A file drawer runs on small wheels fixed to the cabinet. Please design the wheel; we need 720,000 a year.

It turns on a steel shoulder screw with a journal 7 mm in diameter and 5.3 mm long, measured from the track's face to the underside of the head. The head is 10 mm across and 1.2 mm thick. The drawer's steel runner is a C that wraps the wheel. It is 25.6 mm high inside, with corners of 1.8 mm inside radius, and its web stands 7.5 mm from the track's face.

A full open drawer puts 180 N on one wheel, through either flange of the C. Speeds are those of a hand. The journal is greased once, and the drawer should run quietly in a dry room.

Acetal runs quietly on steel and needs little grease, and at this number it is injection moulded. The diameter is 25 mm, which leaves 0.6 mm of play in the runner, so the wheel touches only one flange at a time.

Width is the tight direction. A 6.5 mm wheel leaves about 0.8 mm to the runner's web, and a 1.2 mm screw head doesn't fit there. I sink the head in a recess 1.6 mm deep, which leaves a hub 4.9 mm long with 0.4 mm of end float on the journal. The bore is 7.3 mm. At 180 N the hub sees 180/(7 × 4.9) = 5.2 MPa.

Rim, web and hub are each about 2 mm thick, so they cool evenly and the tread stays round. The outer edge on the head's side has a 1.1 mm chamfer to clear the runner's corner radius. The other edge needs only 0.5 mm.

CAD program (FreeCAD, mm):

```python
"""Roller. Rim, web and hub of one wall; the screw's head lies sunk in the upper face.
z = 0 is the middle of the wheel's width; the track's face is below the wheel."""

import FreeCAD as App
import Part
from FreeCAD import Vector

ROLLER_D = 25
ROLLER_W = 6.5
ROLLER_WALL = 2
ROLLER_FLOAT = 0.2
JOURNAL = (7, 5.3)
ROLLER_BORE = JOURNAL[0] + 0.3
ROLLER_WEB = (ROLLER_BORE / 2 + ROLLER_WALL, ROLLER_D / 2 - ROLLER_WALL)  # its inner and outer radius


def bottom(shape):
    return min(shape.Faces, key=lambda f: f.CenterOfMass.z)


def top(shape):
    return max(shape.Faces, key=lambda f: f.CenterOfMass.z)


hub, rim = ROLLER_WEB
base = Vector(0, 0, ROLLER_WALL / 2)
pocket = Part.makeCylinder(rim, ROLLER_W, base).cut(Part.makeCylinder(hub, ROLLER_W, base))
pocket = pocket.makeChamfer(0.6, bottom(pocket).Edges)
head = Part.makeCylinder(
    hub + 1, ROLLER_W, Vector(0, 0, JOURNAL[1] - ROLLER_W / 2 - 2 * ROLLER_FLOAT)
)
bore = Part.makeCylinder(ROLLER_BORE / 2, 2 * ROLLER_W, Vector(0, 0, -ROLLER_W))

roller = Part.makeCylinder(ROLLER_D / 2, ROLLER_W, Vector(0, 0, -ROLLER_W / 2))
roller = roller.makeChamfer(0.5, bottom(roller).Edges)
roller = roller.makeChamfer(1.1, top(roller).Edges)  # clears the runner's inside radius
roller = roller.cut(pocket)
roller = roller.cut(pocket.mirror(Vector(0, 0, 0), Vector(0, 0, 1)))
roller = roller.cut(head)
roller = roller.cut(bore)

result = roller
Part.show(result)
```
